This shaft carries a soft paddle rotor across the water tunnel of a pool skimmer. Positions are in mm along the shaft from the tunnel's middle.

| Neighbour | Position | Interface |
|---|---|---|
| Two plastic bushes | ±85.5 to ±95.5 | bore 6.1 |
| Elastomer vanes, moulded onto the shaft | −85.2 to 85.2 | must not slip round |
| Pinion | 99.9 to 105.3 | bore 5.97, with a flat, 4.47 across; needs an end stop toward the middle |
| Gear cover | inner face at 105.5 | no contact |
| Free end | up to −105 | |

The pinion brings up to 0.18 N·m and pushes sideways with 18 N. Jammed leaves push on the vanes with up to 8.4 N. Speed is 250 rpm, under splashes of chlorinated or salt water. 20,000 a year.

Salt water and plastic bushes ask for a smooth, rust-free journal, so I use 6 mm bar of 316, faced and chamfered on a lathe, with flats milled afterwards. No diameter has to be turned down.

The shaft runs from −98 to 105, which fills both bushes and stops 0.5 mm short of the cover. With 8.4 N in mid-span over 181 mm it bends 0.085 mm, nothing the soft vanes would notice.

Elastomer alone could creep round a plain bar. Three flats, 12 mm long and 0.5 mm deep, at −60, 0 and 60 key it. At 0.18 N·m their edges press with about 5 MPa.

The pinion's flat is 1.5 mm deep, to match its bore, and starts at 99.9. The step left there is the pinion's end stop. The side push acts 12 mm outside the bush's middle: 18 × 12 = 216 N·mm, or about 10 MPa in the full section. All flats face the same way, so one clamping in the mill does for them all.

CAD program (CadQuery, mm):

```python
"""Rotor shaft."""

import cadquery as cq

SHAFT_D, SHAFT_FLAT, SHAFT_X, SHAFT_KEYS, KEY_L = 6, 5.5, (-98, 105), (-60, 0, 60), 12
GEAR_X = 100.1
GEAR_FLAT = 4.5
GEAR_PROUD = 0.2
GEAR_SEAT = GEAR_X - GEAR_PROUD
UP = (True, True, False)


def make_rotor_shaft():
    """Along x; its flats face +z: one for the pinion, three that key the vanes."""
    start, end = SHAFT_X
    keys = (
        cq.Workplane("XY", origin=(0, 0, SHAFT_FLAT - SHAFT_D / 2))
        .pushPoints([(x, 0) for x in SHAFT_KEYS])
        .box(KEY_L, SHAFT_D, SHAFT_D, centered=UP)
    )
    seat = cq.Workplane("XY", origin=(GEAR_SEAT + KEY_L / 2, 0, GEAR_FLAT - SHAFT_D / 2)).box(
        KEY_L, SHAFT_D, SHAFT_D, centered=UP
    )
    return (
        cq.Workplane("YZ", origin=(start, 0, 0))
        .circle(SHAFT_D / 2)
        .extrude(end - start)
        .faces("<X or >X")
        .edges()
        .chamfer(0.5)
        .cut(keys)
        .cut(seat)
    )


result = make_rotor_shaft()
```
